Where a torch cable leaves a welding robot's forearm, it crosses an open floor on the wrist before it enters the moving head. It needs protection there from spatter and from snagging.

- The cable is 28 mm thick. Its centre runs 20 mm above the floor, along the middle.
- It bows as the wrist bends: allow 15 mm to each side and 25 mm upward.
- The floor is flat for 99 mm across. It has four M4 threads, 8 mm deep, 44 mm to each side of the middle, in two rows 170 mm apart along the cable.
- Behind the rear row, 25.4 mm are free; then come screw heads.
- The cable must pass freely at both ends.
- Its weight hangs at the end of a two-metre arm.
- 1,200 a year.

A long cover with open ends and a foot on each side is a top-hat section, laser-cut and folded from one sheet. At the end of a long arm weight counts, so it is aluminium at about a third of steel's weight. 5052-H32 takes the 3 mm inside bends without cracking.

In 2 mm sheet the hat is 70 mm wide and 66 mm high outside, so 66 and 64 mm inside. The cable then has 19 mm free at each side and 30 mm above.

The feet reach 14 mm out on each side and put their 4.5 mm holes over the threads. At 98 mm overall they stay on the flat floor. The guard is 215 mm long. It starts 25 mm behind the rear screws, just short of the screw heads there, and ends 20 mm past the front ones.

Left square, the cut edges could carry a burr, which would cut a fitter's hand, or the cable if it is pushed against an open end. So they are broken by 0.3 mm on both faces of the sheet, all round and at the holes, before it is folded.

The model, in FreeCAD:

```python
"""Cable guard. X runs forward along the cable, whose centre is at y = z = 0, and Y points up from the floor, which is at y = -20.
The rear screws are at x = -385."""

import FreeCAD as App
import Part
from FreeCAD import Vector

FOREARM = 1090
FINE_LEAD = 0.3  # the break on cut edges
CLEAR = {3: 3.4, 4: 4.5, 5: 5.5, 6: 6.6, 8: 9, 10: 11, 16: 18}  # ISO 273 medium, but for M16, which has 17.5 there
FOREARM_END = 660
FOREARM_HALF = 46
WRIST_REAR = FOREARM_END - FOREARM
WRIST_FLOOR = -20
EX, EY = Vector(1, 0, 0), Vector(0, 1, 0)


def deburred(sheet, t, length):
    """The folded sheet with its cut edges broken on both sides."""
    # Edges through the sheet are t long, and bend lines run the full length
    cut_edges = [e for e in sheet.Edges if abs(e.Length - t) > 0.001 and abs(e.Length - length) > 0.001]
    return sheet.makeChamfer(FINE_LEAD, cut_edges)


def hat(at, t, length, width, height, brim, screws):
    """A top-hat duct whose brims rest on the floor at a point, along X; screws are stations along the brims.
    Bends have an inside radius of 1.5 t."""
    half, edge = width / 2, width / 2 + brim
    section = [
        (0, edge), (0, half - t), (height - t, half - t),
        (height - t, t - half), (0, t - half), (0, -edge),
        (t, -edge), (t, -half), (height, -half),
        (height, half), (t, half), (t, edge),
    ]
    points = [at + Vector(0, y, z) for y, z in section]
    sheet = Part.Face(Part.makePolygon(points + points[:1])).extrude(EX * length)

    def bends(heights):
        """The sharp bend edges at these heights above the floor."""
        return [
            e for e in sheet.Edges
            if abs(e.Length - length) < 0.001
            and abs(e.CenterOfMass.z - at.z) < edge - 0.001
            and any(abs(e.CenterOfMass.y - at.y - h) < 0.001 for h in heights)
        ]

    sheet = sheet.makeFillet(2.5 * t, bends((0, height)))
    sheet = sheet.makeFillet(1.5 * t, bends((t, height - t)))

    corners = [e for e in sheet.Edges if abs(e.Length - t) < 0.001 and abs(abs(e.CenterOfMass.z - at.z) - edge) < 0.001]
    sheet = sheet.makeFillet(4, corners)

    for s in screws:
        for z in (5 - edge, edge - 5):
            sheet = sheet.cut(Part.makeCylinder(CLEAR[4] / 2, t + 2, at + Vector(s, -1, z), EY))
    return sheet


WRIST_FLANGE_T = 12
GUARD_LENGTH, GUARD_W, GUARD_BRIM, GUARD_STATIONS = 215, 70, 14, (25, 195)
GUARD_REAR = WRIST_REAR + WRIST_FLANGE_T + 8
PLATE_T = 2
GUARD_SHEET = hat(Vector(GUARD_REAR, WRIST_FLOOR, 0), PLATE_T, GUARD_LENGTH, GUARD_W, FOREARM_HALF - WRIST_FLOOR, GUARD_BRIM, GUARD_STATIONS)

result = deburred(GUARD_SHEET, PLATE_T, GUARD_LENGTH)
Part.show(result)
```
